Cables rise through the middle of a robot's turning axis. This sleeve hangs from the turning frame, guards them from the gears and gives a fixed oil seal its running surface.

All heights are from the frame's spot face:
- The frame has an 86 mm bore going 26 mm up, with the 98 mm spot face round it.
- A rubber grommet for a 78 mm bore sits inside the sleeve, from 2 to 14 mm up.
- Gear and reducer leave a 90 mm hole from 10 mm down.
- The lip seal, 88 × 110 × 12 mm, lies 130 to 142 mm down, with its lip at 134 mm. It goes on from below.
- The frame turns at up to 175°/s, half a turn each way, in gear oil.

We need 1,000 a year.

Seal and grommet fix both diameters: 88 mm outside and 78 mm inside, a 5 mm wall with 1 mm of air to the gears. What remains is how the sleeve holds and how the seal survives.

The top 18 mm is ground to 86.06 mm and pressed into the frame. A 94 mm collar, 4 mm thick, meets the spot face and sets the height. The sleeve reaches 142 mm down, and a taper from 83.5 to 88 mm over the last 5 mm spreads the lip as it goes on. A taper from 86 mm would start 2.5 mm too wide for an 88 mm seal, and the sleeve's end could catch the lip and fold it. Full diameter reaches 137 mm down, 3 mm past the lip. The bore opens to 82 mm at its upper mouth and 80 mm at its lower one, so neither cables nor grommet meet a sharp edge. At 82 mm the lower end would be only 0.75 mm thick beside the taper; at 80 mm it keeps 1.75 mm.

C45 can be induction-hardened where the lip rubs. I turn the sleeve from tube, harden the track, and grind track and press seat. Zinc protects the rest, and both ground surfaces are masked from it.

CAD program (FreeCAD, mm):

```python
"""Cable sleeve, upward from its lower end at z = 0; the frame's spot face is at z = 142."""

import FreeCAD as App
import Part
from FreeCAD import Vector

EDGE = 0.5  # lead-in on seats and shaft ends
PRESS = 0.03

SLEEVE_SEAL = (88, 110, 12)
SEAT = 86 + 2 * PRESS

# Points (diameter, z)
# The first taper starts 4.5 under the seal's track, so that it enters the lip without folding it
outside = [
    (SLEEVE_SEAL[0] - 4.5, 0),
    (SLEEVE_SEAL[0], 5),
    (SLEEVE_SEAL[0], 138),
    (94 - 2 * EDGE, 138),
    (94, 138 + EDGE),
    (94, 142 - EDGE),
    (94 - 2 * EDGE, 142),
    (SEAT, 142),
    (SEAT, 160 - EDGE),
    (SEAT - 2 * EDGE, 160),
]
inside = [(80, 0), (78, 2), (78, 156), (82, 160)]

points = [Vector(d / 2, 0, z) for d, z in outside + inside[::-1]]
section = Part.Face(Part.makePolygon(points + [points[0]]))
sleeve = section.revolve(Vector(0, 0, 0), Vector(0, 0, 1), 360)

result = sleeve
Part.show(result)
```
